Motor leads enter a robot's elbow through a hollow pivot. The pivot stands still while elbow, motor and leads turn inside it, through 270° at up to 320°/s. The leads must not rub on its metal wall or edge.

Distances are from the arm's middle plane, along the pivot axis.

- Pivot: aluminium, bore 85 mm, from 46.5 out to 75.
- Elbow: behind the pivot it carries a plastic ring with a socket 83.9 mm across, open outward at 45.5, floor at 40.5. The ring's own bore is 81 mm.
- Motor and leads need 78 mm clear.
- The part goes in from outside, after the pivot is fitted and before the motor, and can be pulled out again.
- Dry running, no lubricant near the leads.
- 300 a year.

If the lining turns with the leads, nothing slides on their jackets. So this is a plain sleeve that stands in the elbow's ring and reaches out through the fixed pivot.

It is turned from acetal tube, which slides dry if it ever touches the aluminium. The outside is 84 mm, leaving 0.5 mm all round in the pivot. The same diameter is 0.1 mm over the ring's socket, so it presses in by hand tool and needs no screws. A 0.5 mm chamfer starts it.

The wall is 1.5 mm. That gives an 81 mm bore, flush with the ring, so the leads meet no step and have more than the 78 mm they need.

The sleeve is 36 mm long. It stands on the socket's floor and ends 1.5 mm beyond the pivot's outer face, so leads that bend away touch plastic first. The mouth has a 0.8 mm chamfer inside.

CAD program (build123d, mm):

```python
"""J3 cable sleeve. z points outward along the pivot's axis; z = 0 lies 44 from the arm's middle plane."""

import math
from collections import namedtuple
from build123d import *

CENTRE = (0, 0)
LEAD_IN = 0.5
DRILL_POINT = 140
PITCH = {3: 0.5, 4: 0.7, 5: 0.8, 6: 1, 8: 1.25, 10: 1.5, 12: 1.75}
WAYS = {"+X": (1, 0, 0), "-X": (-1, 0, 0), "+Y": (0, 1, 0), "-Y": (0, -1, 0), "+Z": (0, 0, 1), "-Z": (0, 0, -1)}
Holes = namedtuple("Holes", "kind way level points d depth")
Bearing = namedtuple("Bearing", "name bore od width tight grams")
J3_BEARING = Bearing("6818", 90, 115, 13, 0.04, 280)
SLEEVE_WALL = 1.5
SLEEVE_GAP = 0.5
SLEEVE_LIP = 1.5
SLEEVE_RELIEF, SLEEVE_RIM, SLEEVE_WEB = 3, 1.5, 5  # the room behind the bearing, the ring's rim that lies in it, the link's wall behind that
Trunnion = namedtuple("Trunnion", "bearing shoulder seat od flange pcd screws screw pilot bore")
J3_TRUNNION = Trunnion(J3_BEARING, 60, 71, 109, 4, 101, 6, 4, 93, 85)


def bearing_holes(trunnion, face):
    """A bearing's seat in the near side of a link, and the opening behind its shoulder."""
    bearing = trunnion.bearing
    return [Holes("seat", "-Y", -face, [CENTRE], bearing.od - bearing.tight, face - trunnion.shoulder + bearing.width),
            Holes("spot", "-Y", bearing.width - trunnion.shoulder, [CENTRE], bearing.od - (bearing.od - bearing.bore) / 3, 5)]


def sleeved_bearing_holes(trunnion, face):
    """A bearing's seat, and behind it the room for a sleeve ring's rim and the bore that grips the ring."""
    seat, opening = bearing_holes(trunnion, face)
    return [seat, opening._replace(depth=SLEEVE_RELIEF), Holes("seat", "-Y", opening.level + SLEEVE_RELIEF, [CENTRE], trunnion.bearing.bore + 10, SLEEVE_WEB + 1)]


ELBOW_FACE = 61
J3_BEARING_HOLES = sleeved_bearing_holes(J3_TRUNNION, ELBOW_FACE)


def spot(way, level, u, v):
    return Vector(*{"X": (level, u, v), "Y": (u, level, v), "Z": (u, v, level)}[way[1]])


def on(way, level, at=CENTRE, turn=0):
    """A place on a face, with z out of it."""
    return Plane(spot(way, level, *at), (0, 1, 0) if way[1] == "X" else (1, 0, 0), WAYS[way]).location * Rot(0, 0, turn)


def outline(way, level, points, corner=0):
    """A sketch through points; each corner is rounded by its third number, or else by corner."""
    face = Face(Wire.make_polygon([spot(way, level, *p[:2]) for p in points]))
    for point in points:
        radius = point[2] if len(point) > 2 else corner
        if radius:
            face = face.fillet_2d(radius, [face.vertices().sort_by_distance(spot(way, level, *point[:2]))[0]])
    return face


def bevelled(profile):
    """A profile's corners; one with a third number is chamfered by that much."""
    out = []
    for a, b, c in zip(profile[-1:] + profile, profile, profile[1:] + profile[:1]):
        here = Vector(*b[:2])
        out += [tuple(here + (Vector(*p[:2]) - here).normalized() * b[2])[:2] for p in (a, c)] if len(b) > 2 else [b]
    return out


def half_section(profile):
    """The sketch of a round piece, from (radius, z)."""
    return outline("+Y", 0, bevelled(profile))


def turned(profile):
    return Solid.revolve(half_section(profile), 360, Axis.Z)


def pilot_drill(holes):
    """Diameter and full depth of the drill that goes before a tap or reamer."""
    if holes.kind == "tap":
        return round((holes.d - PITCH[holes.d]) / 0.05) * 0.05, holes.depth + 3 * PITCH[holes.d]
    return round(holes.d - 0.2, 1), holes.depth + 0.8


def cutters(holes):
    r, depth = holes.d / 2, holes.depth
    profile = [(0, 0), (r, 0), (r, -depth), (0, -depth)]
    if holes.kind in ("tap", "ream"):
        d, reach = pilot_drill(holes)
        profile[3:] = [(d / 2, -depth), (d / 2, -reach), (0, -reach - d / 2 / math.tan(math.radians(DRILL_POINT / 2)))]
    if holes.kind == "seat":
        profile[1:2] = [(r + LEAD_IN, 0), (r, -LEAD_IN)]
    cutter = turned(profile)
    return [cutter.moved(on(holes.way, holes.level, point)) for point in holes.points]


def cut(*solids):
    add(list(solids), mode=Mode.SUBTRACT)


def drill(*rows):
    cut(*(cutter for holes in rows for cutter in cutters(holes)))


def round_piece(profile, *holes):
    with BuildPart() as piece:
        revolve(half_section(profile), Axis.Z)
        if holes:
            drill(*holes)
    return piece.part


def sleeve_profile(trunnion, holes):
    """It stands in its ring and points out through the trunnion."""
    outer, foot, lip = trunnion.bore / 2 - SLEEVE_GAP, SLEEVE_RIM - SLEEVE_WEB, holes[2].level + trunnion.seat + trunnion.flange + SLEEVE_LIP
    return [(outer - SLEEVE_WALL, foot), (outer, foot, LEAD_IN), (outer, lip), (outer - SLEEVE_WALL, lip, 0.8)]


result = round_piece(sleeve_profile(J3_TRUNNION, J3_BEARING_HOLES))
```
